In a drone's nose this part carries the firewall, with its propeller drive (30 N thrust, 1.3 N m), and keeps cooling air and rain away from the electronics behind. Distances run aft from the firewall's rear face, heights from the propeller axis. The body's two glued halves leave a room 59 x 68 mm there and 64 x 76 mm at 78 mm; four M3 screws sit 24.5 mm to each side, at +12 and -25 mm. A 39 x 50 mm baffle, centred at -7 mm, slides in from the front and seals with foam against a face at 76 mm, which must leave a way through for plugs and radio, 30 mm wide and from -26.4 to +13 mm. Air and water leave by a 36 x 20 mm opening in the floor at 52 mm. The halves' seams need backing as far as 125 mm on top and 146 mm below, where a range finder, 20 mm square with a 12 mm barrel, looks down at 136 mm. 150 a year.

The part is a duct, a screw mount, a sealing face and two seam backings at once. As one sintered PA12 piece it has no joints to leak and needs no mould.

The duct is a 1.2 mm wall that follows the body's inside for 78 mm and is glued to both halves all round, so 30 N of thrust hardly loads the glue. Four 8.4 mm bosses, 14 mm long, hold melted-in M3 inserts and are webbed to the side walls. They leave 40.6 mm between them, so the 39 mm baffle passes.

The rear wall is 2 mm thick. Its 31.2 x 42.2 mm opening leaves a 3.9 mm land for the foam. The floor is cut through for the outlet, ahead of that seal.

Behind the wall two rails run on under the seams, 12 mm onto each half. They stand free, so they are channels 9 mm deep with 1.2 mm walls. The lower one has a 12.3 mm hole for the range finder's barrel, and 21.6 mm between its walls for the body.

The model, in build123d:

```python
"""Nose liner. The wet duct. It is glued to both shells all round, takes the firewall's screws, and its rear wall parts it from the dry bay.
X runs aft and z up, from the aircraft's origin: the firewall's rear face lies at x = -446, the propeller axis at z = 221."""

import math
from bisect import bisect
from functools import cache
from build123d import *

LEFT, RIGHT = -1, 1
LOWER, UPPER = -1, 1
SIDES = (LEFT, RIGHT)
BOND = 0.08  # glue line
PLAY = 0.3  # across a seat that is sintered or cut by laser
SEAM_LAP = 12
SEAM_GAP = 0.24
SEAM_T = 1.2
SEAM_RAIL = 9
POD_SKIN, DRAFT = 1.5, 1.5
POD_ROWS = ((-450, 31, 179, 250, 14), (-390, 33, 177, 254, 13), (-325, 34.5, 173, 257, 12), (-240, 36, 168, 257, 11), (-190, 37, 165, 257, 11), (-125, 38, 151, 257, 10), (-90, 38, 148, 257, 10),
            (-30, 38, 148, 252, 10), (60, 38, 148, 245, 10), (125, 38, 148, 239, 10), (165, 35, 148, 232, 10), (225, 26, 151, 212, 11), (275, 16, 158, 190, 13))
BELLY_ROWS = ((-122, 38, 18, 144, 11), (-114, 43, 12, 147.5, 9), (-75, 43, 7.3, 147.5, 7), (75, 43, 7.3, 147.5, 7), (130, 42, 11, 147.5, 8), (180, 37, 22, 147.5, 10), (225, 28, 50, 148, 10), (250, 21, 100, 150, 10), (258, 17, 126, 151, 9))
FRAME_T = 2
FRAMES_X = (-300, -182)
LINER_X, LINER_BOSS, FIREWALL_SCREWS = (-446, -368), (8.4, 14), (24.5, (196, 233))  # the duct that is glued into the nose; a boss's diameter and length; y and z of its screws
BAFFLE = (39, 50)
BAFFLE_Z = 214
BAFFLE_LAND = 3.9
AIR_OUTLET = (-394, 36, 10)  # cooling air and rain leave ahead of the baffle: x, length, half width
TRAY_Z = 196
RIM_X = (-320, -102)
RANGER, RANGER_Z, RANGER_LENS = (20, 20, 14), 193.5, (12, 21)  # range finder: its body, the height of its top, and its barrel's diameter and reach below that top
RANGER_X = FRAMES_X[0] - RANGER[0] / 2
CUT, KEEP = Mode.SUBTRACT, Mode.INTERSECT
ON = (Align.CENTER, Align.CENTER, Align.MIN)
X, Y, Z = Vector(1, 0, 0), Vector(0, 1, 0), Vector(0, 0, 1)


def aim(at, way):
    """A place at a point, with its z along a direction."""
    way = Vector(way)
    return Plane(at, x_dir=Y if abs(way.normalized().X) > 0.9 else X - way.normalized() * way.normalized().X, z_dir=way).location


def block(x, y, z, mode=Mode.ADD):
    with Locations(tuple((a + b) / 2 for a, b in (x, y, z))):
        Box(*(abs(b - a) for a, b in (x, y, z)), mode=mode)


def peg(at, way, d, length, mode=Mode.ADD):
    with Locations(aim(at, way)):
        Cylinder(d / 2, length, align=ON, mode=mode)


def about(middle, size):
    return middle - size / 2, middle + size / 2


def row_at(rows, x):
    """Half width, bottom, top and corner radius at x, on curves that never overshoot the rows."""
    rates = [[(v - u) / (b[0] - a[0]) for u, v in zip(a, b)] for a, b in zip(rows, rows[1:])]
    slopes = [rates[0], *([2 * p * q / (p + q) if p * q > 0 else 0 for p, q in zip(a, b)] for a, b in zip(rates, rates[1:])), rates[-1]]
    k = min(max(bisect([r[0] for r in rows], x) - 1, 0), len(rows) - 2)
    h = rows[k + 1][0] - rows[k][0]
    t = (x - rows[k][0]) / h
    return [(1 + 2 * t) * (1 - t) ** 2 * a + t * (1 - t) ** 2 * h * p + t * t * (3 - 2 * t) * b + t * t * (t - 1) * h * q for a, b, p, q in zip(rows[k], rows[k + 1], slopes[k], slopes[k + 1])][1:]


def inner_row(rows, x, wall):
    here, before, after = (row_at(rows, x + d) for d in (0, -1, 1))
    half, low, high = (v + way * wall * math.hypot(1, (b - a) / 2) for v, a, b, way in zip(here, before, after, (-1, 1, -1)))
    return half, low, high, here[3] - wall


def half_section(x, half, low, high, r, back, skew):
    """The right half of a section, with draft on top and bottom, carried on by back beyond the middle; skew gives a shut end its draft."""
    lean = math.tan(math.radians(DRAFT))
    wire = Wire.make_polygon([(x + skew * lean * y, y, z - way * lean * y) for y, z, way in ((-back, high, 1), (half, high, 1), (half, low, -1), (-back, low, -1))])
    return wire.fillet_2d(r, wire.vertices().group_by(Axis.Y)[-1])


@cache
def half_hull(rows, wall=0, back=0, past=0):
    """The right half of a body; with wall, the room in it, which runs on by past at both ends."""
    first, last = rows[0][0] - past, rows[-1][0] + past
    xs = [first + (last - first) * (1 - math.cos(math.pi * k / 44)) / 2 for k in range(45)]
    return Solid.make_loft([half_section(x, *inner_row(rows, x, wall), back, (first + last - 2 * x) / (last - first) * (rows is BELLY_ROWS)) for x in xs])


def half_room(rows, wall):
    """The room in a shell. The belly is shut at both ends, the others are open."""
    return half_hull(rows, wall, 2, -wall) if rows is BELLY_ROWS else half_hull(rows, wall, 1, 1)


def seam_level(rows, x, wall, face, y=0):
    """Height of the floor (LOWER) or the roof of the room in a body."""
    (half, low, high, r), lean = inner_row(rows, x, wall), math.tan(math.radians(DRAFT))
    beyond = abs(y) - half + r
    drop = lean * abs(y) if beyond < r * lean else lean * (half - r) + r * math.hypot(1, lean) - math.sqrt(r * r - beyond * beyond)
    return (high if face == UPPER else low) - face * drop


def seam_lip(rows, wall, face, x0, x1, thick=SEAM_T, inset=0, lap=SEAM_LAP):
    """Lies behind the upper or lower seam; both halves are glued on it."""
    levels = [seam_level(rows, x, wall, face) for x in (x0, x1)]
    with BuildPart() as lip:
        block((x0, x1), (0, lap), ((max if face == LOWER else min)(levels) - face * 14, levels[0] + face * 60))
        add(half_room(rows, wall).moved(Pos(0, 0, -face * (SEAM_GAP + inset))), mode=KEEP)
        add(half_room(rows, wall).moved(Pos(0, 0, -face * (SEAM_GAP + inset + thick))), mode=CUT)
        mirror(about=Plane.XZ)
    return lip.part


def pod_section(x, inset=0):
    """The room in the pod at x, less a glue line and an inset."""
    half, low, high, r = inner_row(POD_ROWS, x, POD_SKIN + SEAM_GAP - BOND / 2 + inset)
    drop = half * math.tan(math.radians(DRAFT))
    wire = Wire.make_polygon([(x, 0, low), (x, half, low + drop), (x, half, high - drop), (x, 0, high), (x, -half, high - drop), (x, -half, low + drop)])
    return wire.fillet_2d(r, [v for v in wire.vertices() if abs(v.Y) > 1])


def pod_room(x0, x1, inset=0):
    return Solid.make_loft([pod_section(x0 + (x1 - x0) * k / 6, inset) for k in range(7)])


def along(x):
    """Sketch plane at x whose axes are y and z."""
    return Plane.YZ.offset(x)


FIREWALL_HOLES = [(s * FIREWALL_SCREWS[0], z) for z in FIREWALL_SCREWS[1] for s in SIDES]

(front, rear), (boss, long) = LINER_X, LINER_BOSS
with BuildPart() as liner:
    add(pod_room(front, rear))
    add(pod_room(front - 1, rear - FRAME_T, SEAM_T), mode=CUT)
    for y, z in FIREWALL_HOLES:
        peg((front, y, z), X, boss, long)
        block((front, front + long), (y, math.copysign(inner_row(POD_ROWS, front, POD_SKIN + SEAM_GAP + 0.2)[0], y)), about(z, boss - 3))
        peg((front, y, z), X, 4, 8, CUT)
    with BuildSketch(along(rear)):
        with Locations((0, BAFFLE_Z)):
            RectangleRounded(*(size - 2 * BAFFLE_LAND for size in BAFFLE), 1)
    extrude(amount=-FRAME_T - 1, mode=CUT)
    for face, end in ((UPPER, RIM_X[0] - 1), (LOWER, FRAMES_X[0] - BOND)):
        add(seam_lip(POD_ROWS, POD_SKIN, face, rear - 1, end, SEAM_RAIL))
        add(seam_lip(POD_ROWS, POD_SKIN, face, rear, end + 1, SEAM_RAIL, SEAM_T, SEAM_LAP - SEAM_T), mode=CUT)
    peg((RANGER_X, 0, RANGER_Z), -Z, RANGER_LENS[0] + PLAY, 30, CUT)
    block(about(*AIR_OUTLET[:2]), about(0, 2 * AIR_OUTLET[2]), (170, TRAY_Z - 10), CUT)

result = liner.part
```
